- Seals a compressor's iron cylinder to its steel valve plate; 3,000 a year.
- Datum: the crank's middle; x across, y along it.
- Faces: 126 x 217 mm, middle at y 6.5, corners R9.5.
- M8 screws: x 0 and ±53.5 at y -92.5 and 105.5; x ±53.5 at y -16.
- Bores: 100 mm at y 40; 54 mm at y -50.
- Inlet reeds, 0.46 mm thick, lie in the same gap and must be pinched at their heels. The heels are 12 mm wide with round ends, centred on x -48 from y 2 to 78, and on x -30 from y -74 to -26, ends included.
- Reed tips drop into notches 11.1 mm wide that run out from the bores to x 55 (at y 26 and 54) and x 34 (at y -50).
- Air: up to 13 bar and about 250 °C.

This gasket has two jobs in one gap: to seal, and to let the plate come down on the reeds. Its thickness settles both. At 0.5 mm it stands 0.04 mm proud of the reeds, so the screws squeeze it by 8 percent and then pinch the heels. Stock card varies by more than that 0.04 mm: a sheet 0.1 mm thin would let the heels hold the plate off the seal, and one 0.1 mm thick would leave them loose. Card is seldom sold closer than that, so I have stock sheets measured, and only those of 0.48 to 0.52 mm cut. At 0.52 mm the card must give 12 percent before the heels are pinched. Eight M8 screws at about 17 kN each press its 150 cm² with only 9 MPa, and ordinary jointing card gives some 10 percent at 35 MPa, which would leave the heels loose. I therefore order a softer grade, one that gives at least 15 percent at 9 MPa. At 0.52 mm, a card that gave only 12 would leave the heels almost none of the screws' load; 15 leaves them about a fifth. The model below states this grade and the limits on sheet thickness beside the 0.5 mm.

The air is too hot for rubber, so I use jointing card of graphite and aramid, cut on a steel-rule die.

The openings for the heels join the bores, which puts each reed wholly inside the sealed line. Bores and heels have 0.5 mm of room all round, so no edge hangs into the cylinder or under a reed. The notches are cut to their own outline.

What remains is wide enough to seal and to cut cleanly: 12 mm between the two bores, and 8 mm between the large bore's notches and the outer edge. Screw holes are 9 mm.

CAD program (CadQuery, mm):

```python
"""Cylinder gasket. Seals cylinder to valve plate all round the inlet reeds, and gives until their heels are pinched."""

import cadquery as cq

LP_BORE = 100
HP_BORE = 54
LP_Y = 40
HP_Y = -50
THIN_GASKET = 0.5  # cut only from sheets measured at 0.48 to 0.52, of a soft card that gives at least 15 percent at 9 MPa
BORES = [(LP_Y, LP_BORE), (HP_Y, HP_BORE)]
HEAD_W, HEAD_L, HEAD_Y, HEAD_CORNER, CROSS_WALL_Y = 126, 217, 6.5, 9.5, -16
HEAD_BOLTS = [(i * (HEAD_W / 2 - HEAD_CORNER), HEAD_Y + k * (HEAD_L / 2 - HEAD_CORNER) if k else CROSS_WALL_Y) for i in (-1, 0, 1) for k in (-1, 0, 1) if i or k]
NOTCH_W = 11.113
HEEL_W = 12
HEEL_EAR = 18
LP_VALVES, HP_VALVES = [(LP_Y + s * 14, -42, 30, 18, 53) for s in (-1, 1)], [(HP_Y, -24, 12, 14, 32)]  # y, reed's root, inlet x, d, reed's tip
VALVES = LP_VALVES + HP_VALVES


def reed_pins(valves):
    """The two pins, shut in between cylinder and valve plate, that locate one stage's inlet reeds by their heel."""
    x = valves[0][1] - HEEL_W / 2
    return [(x, valves[0][0] - HEEL_EAR), (x, valves[-1][0] + HEEL_EAR)]


def reed_notches():
    """Openings through which the inlet reeds' tips drop into the cylinder's notches."""
    return (
        cq.Workplane("XY")
        .pushPoints([(tip - NOTCH_W + 2, y) for y, *_, tip in VALVES])
        .slot2D(2 * NOTCH_W, NOTCH_W)
        .extrude(THIN_GASKET)
    )


def head_outline():
    bolt_holes = cq.Workplane("XY").pushPoints(HEAD_BOLTS).circle(4.5).extrude(THIN_GASKET)
    return (
        cq.Workplane("XY")
        .center(0, HEAD_Y)
        .rect(HEAD_W, HEAD_L)
        .extrude(THIN_GASKET)
        .edges("|Z")
        .fillet(HEAD_CORNER)
        .cut(bolt_holes)
    )


def reed_heel(valves, spare=0):
    (x, y0), (_, y1) = reed_pins(valves)
    width = HEEL_W + 2 * spare
    return (
        cq.Workplane("XY")
        .center(x, (y0 + y1) / 2)
        .slot2D(y1 - y0 + width, width, 90)
        .extrude(THIN_GASKET)
    )


gasket = head_outline()
for (y, bore), valves in zip(BORES, (LP_VALVES, HP_VALVES)):
    gasket = (
        gasket
        .cut(cq.Workplane("XY").center(0, y).circle(bore / 2 + 0.5).extrude(THIN_GASKET))
        .cut(reed_heel(valves, 0.5))
        .cut(
            cq.Workplane("XY")
            .center(valves[0][1], y)
            .rect(HEEL_W, valves[-1][0] - valves[0][0] + 2 * HEEL_EAR)
            .extrude(THIN_GASKET)
        )
    )
gasket = gasket.cut(reed_notches())

result = gasket
```
